A belt runs along the right side of a robot's forearm, in a shallow bay that needs a lid. Annual need: 1,500.

Datum: the wrist's bend axis, x forward, z up. Corners of the forearm's flat rim, as x/z/radius: −364/−50/14, −334/−56/20, −290/4/50, −205/6/200, −43/−33/30, −22/−50/48, 50/−50/50, 50/39/49, −185/95/250, −342/105/26, −364/64/20.

M4 threads, x/z: −356/20, −341/−45, −215/12, −148/−4, −82/−24, −40/55, −115/73, −195/89, −300/96. Each thread stands in a round boss of the forearm, 11.7 mm across and flush with the rim. Those at −148/−4, −82/−24, −40/55 and −115/73 reach past the outline, and the thread at −82/−24 has its centre 0.4 mm outside it.

The belt's pulleys stand 6 mm proud of the rim. The joint is sealed with liquid gasket and sees splashes. Bottles and hoses brush past outside, so nothing may catch. Fitters take the lid off to tension the belt.

The rim is an irregular outline over 400 mm long, and the lid needs depth, stiffness and smooth edges. A sand casting in A356 from a plain pattern gives all three without a core. The outside has 2 degrees of draft and the pocket 3. The lobes round the screws taper both ways. If they narrowed toward the outer face all round, each would be 13.2 mm across at the pocket's mouth and 12.3 mm at its floor, an undercut of 0.4 mm a side. So in the pocket they widen, from 13.4 mm at the mouth to 14.4 mm at the floor, and only their sides outside the lid narrow toward the outer face.

The lid stands 12 mm off the rim. Its face is 4 mm thick, which leaves 8 mm inside and so 2 mm over the pulleys. The outer edge has a 5 mm radius, so hoses slide over it.

Nine lobes carry the screws down to the sealing face. The lobes end 9.5 mm above the rim, and at −148/−4, −82/−24, −40/55 and −115/73 they break through the rounded edge. Heads seated 6.5 mm above the rim would end 1.5 mm below the outer face, but stand 1 mm proud of these four lobes, where a hose can catch. So all nine seats lie 4.5 mm above the rim. The heads then end 3.5 mm below the outer face and 1 mm below the tops of the lobes. The screws are M4 x 10 and reach 5.5 mm into the forearm.

Only two things are machined: the sealing face, milled flat for the gasket, and the screw holes with their seats. Then the lid is painted.

The model, in build123d:

```python
"""Lid of the belt bay on the forearm's right side.

The origin lies on the bend axis, in the forearm's middle plane, and y runs to the robot's left: the rim is at y = -68, the lid's outer face at y = -80.
"""

import math
from collections import namedtuple
from build123d import *

X, Y, Z, ORIGIN = Vector(1, 0, 0), Vector(0, 1, 0), Vector(0, 0, 1), Vector(0, 0, 0)
CUT = Mode.SUBTRACT
STOCK = 2
LEAD = 0.5  # lead-in chamfer of seats and pilots
PITCH = {3: 0.5, 4: 0.7, 5: 0.8, 6: 1, 8: 1.25, 10: 1.5, 12: 1.75}
CLEAR = {3: 3.4, 4: 4.5, 5: 5.5, 6: 6.6, 8: 9, 10: 11, 16: 18}
Flat = namedtuple("Flat", "name at size cutter over", defaults=[63, STOCK + 1])
Bore = namedtuple("Bore", "name at d depth fit through over lead", defaults=[False, False, 0, LEAD])
Drill = namedtuple("Drill", "name spots d depth")
Sink = namedtuple("Sink", "name spots d over")
Tap = namedtuple("Tap", "name spots d depth pitch", defaults=[None])
Ream = namedtuple("Ream", "name spots d depth")


def across(axis):
    """The two directions in which outlines and angles about an axis are given."""
    return (Y, Z) if axis.X else (X, Z) if axis.Y else (X, Y)


def on(axis, level, points):
    """Points of an outline, set in the plane across that axis."""
    u, v = across(axis)
    return [axis * level + u * p[0] + v * p[1] for p in points]


def rect(u0, u1, v0, v1, r=0):
    return [(u0, v0, r), (u1, v0, r), (u1, v1, r), (u0, v1, r)]


def inset(corners, by):
    """A counter-clockwise outline of (u, v, radius), moved inward."""
    out = []
    for before, (u, v, r), after in zip(corners[-1:] + corners, corners, corners[1:] + corners):
        a, b = (Vector(u, v) - Vector(before[:2])).normalized(), (Vector(after[:2]) - Vector(u, v)).normalized()
        p = Vector(u, v) + Z.cross(a + b) * (by / (1 + a.dot(b)))
        out.append((p.X, p.Y, max(r - by * math.copysign(1, a.cross(b).Z), 1)))
    return out


FORK = [(-364, -50, 14), (-334, -56, 20), (-290, 4, 50), (-205, 6, 200), (-43, -33, 30), (-22, -50, 48), (50, -50, 50), (50, 39, 49), (-185, 95, 250), (-342, 105, 26), (-364, 64, 20)]
COVER_GRIP, COVER_WALL = 4.5, 4  # the grip sinks the screw heads 1 mm below the tops of the lobes
FORK_RIM = 68
FORK_SIDE = 80
FORK_SCREWS = [(-356, 20), (-341, -45), (-215, 12), (-148, -4), (-82, -24), (-40, 55), (-115, 73), (-195, 89), (-300, 96)]


def rounded(corners):
    """The sketch of an outline of (u, v) or (u, v, radius)."""
    edges, ends = [], []
    for before, here, after in zip(corners[-1:] + corners, corners, corners[1:] + corners):
        p, r = Vector(here[:2]), here[2] if len(here) > 2 else 0
        a, b = (Vector(before[:2]) - p).normalized(), (Vector(after[:2]) - p).normalized()
        half = math.radians(a.get_angle(b)) / 2
        ends.append((p + a * (r / math.tan(half)), p + b * (r / math.tan(half))))
        if r:
            edges.append(Edge.make_three_point_arc(ends[-1][0], p + (a + b).normalized() * (r / math.sin(half) - r), ends[-1][1]))
    edges += [Edge.make_line(a[1], b[0]) for a, b in zip(ends, ends[1:] + ends) if (a[1] - b[0]).length > 1e-6]
    return Face(Wire(edges))


def sketch(corners, axis, level):
    u, v = across(axis)
    return Plane(axis * level, u, u.cross(v)) * rounded(corners)


def prism(corners, axis, start, end, edge=(0, 0), draft=0):
    """An outline extruded along an axis, with a radius on the edges at its start and its end."""
    way = axis * (end - start)
    body = Solid.extrude(sketch(corners, axis, start), way)
    if draft:
        body = body.draft([f for f in body.faces() if abs(f.normal_at().dot(axis)) < 0.5], Plane(axis * start, z_dir=way), draft)
    for level, r in zip((start, end), edge):
        if r:
            body = body.fillet(r, [e for e in body.edges() if abs((e @ 0.5).dot(axis) - level) < 1e-4])
    return body


def pad(corners, axis, start, end, edge=(0, 0), mode=Mode.ADD, draft=0):
    add(prism(corners, axis, start, end, edge, draft), mode=mode, clean=False)


def spun(profile, at=ORIGIN, way=Z):
    """The solid of a half section (radius, height, corner radius) about an axis."""
    return place(at, way) * Solid.revolve(Plane.XZ * rounded(profile), 360, Axis.Z)


def place(at=ORIGIN, way=Z, x=None):
    return Plane(origin=Vector(at), x_dir=across(way)[0] if x is None else x, z_dir=way).location


def pilot_hole(feature):
    """Diameter and full depth of the drilled hole of a feature."""
    if isinstance(feature, Tap):
        pitch = feature.pitch or PITCH[feature.d]
        return round(feature.d - pitch + 0.01, 1), feature.depth + 2 * pitch
    return (round(feature.d - 0.2, 1), feature.depth + 1) if isinstance(feature, Ream) else (feature.d, feature.depth)


def drill_point(d):
    return d / 2 * math.tan(math.radians(20))


def cutter_bodies(up, f):
    """What the tool of a machined feature takes away."""
    if isinstance(f, Flat):
        (u, v), (w, h) = (Vector(f.at).dot(a) for a in across(up)), f.size
        return [Solid.extrude(sketch(rect(u - w / 2, u + w / 2, v - h / 2, v + h / 2, f.cutter / 2 * (f.cutter <= 20)), up, up.dot(Vector(f.at))), up * f.over)]
    if isinstance(f, Bore):
        r, c = f.d / 2, f.lead * f.fit
        return [spun([(0, -f.depth), (r, -f.depth), *([(r, -c)] if c else []), (r + c, f.over), (0, f.over)], f.at, up)]
    if isinstance(f, Sink):
        return [Solid.make_cylinder(f.d / 2, f.over, Plane(Vector(s), z_dir=up)) for s in f.spots]
    d, depth = pilot_hole(f)
    step = [(d / 2, -f.depth), (f.d / 2, -f.depth)] if d < f.d else []
    return [spun([(0, -depth - drill_point(d)), (d / 2, -depth), *step, (f.d / 2, 0), (0, 0)], s, up) for s in f.spots]


def machine(sides):
    """Cuts the faces, then the seats, then the holes of all sides (the direction it faces, its features)."""
    for kinds in (Flat, (Bore, Sink), (Drill, Tap, Ream)):
        if bodies := [body for up, features in sides for f in features if isinstance(f, kinds) for body in cutter_bodies(up, f)]:
            add(bodies, mode=CUT, clean=kinds is not Flat)


def fork_cover_sides(hand):
    return [(-Y * hand, [Flat("sealing face", (-157, hand * FORK_RIM, 24), (430, 170)), Drill("screw holes", on(Y, hand * FORK_RIM, FORK_SCREWS), CLEAR[4], 9.2),
                         *[Sink("relief for the pulley's screw", [Y * (FORK_SIDE - COVER_WALL + 1)], 16, 2)] * (hand > 0)]),
            (Y * hand, [Sink("screw heads", on(Y, hand * (FORK_RIM + COVER_GRIP), FORK_SCREWS), 8.5, 9)])]


def fork_cover_casting(hand):
    lobe = STOCK + FORK_SIDE - FORK_RIM - 2.5
    with BuildPart() as cover:
        pad(FORK, Y, FORK_RIM - STOCK, FORK_SIDE, edge=(0, 5), draft=2)
        with BuildPart(mode=CUT):  # the pocket leaves room for the lobes, which widen to its floor so that they draw
            pad(inset(FORK, 5), Y, FORK_RIM - STOCK, FORK_SIDE - COVER_WALL, edge=(0, 2), draft=3)
            add([spun([(0, -1), (6.65, -1), (7.25, 11), (0, 11)], s, Y) for s in on(Y, FORK_RIM - STOCK, FORK_SCREWS)], mode=CUT)
        add([spun([(0, 0), (6.6, 0), (6.1, lobe, 1), (0, lobe)], s, Y) for s in on(Y, FORK_RIM - STOCK, FORK_SCREWS)])  # lobes round the screws
        add([spun([(0, 0), (3.3, 0), (3.8, 3.5), (0, 3.5)], s, Y) for s in on(Y, FORK_SIDE - 3.2, FORK_SCREWS)], mode=CUT)
        if hand < 0:
            mirror(about=Plane.XZ, mode=Mode.REPLACE)
    return cover.part


hand = -1

with BuildPart() as cover:
    add(fork_cover_casting(hand))
    machine(fork_cover_sides(hand))

result = cover.part
```
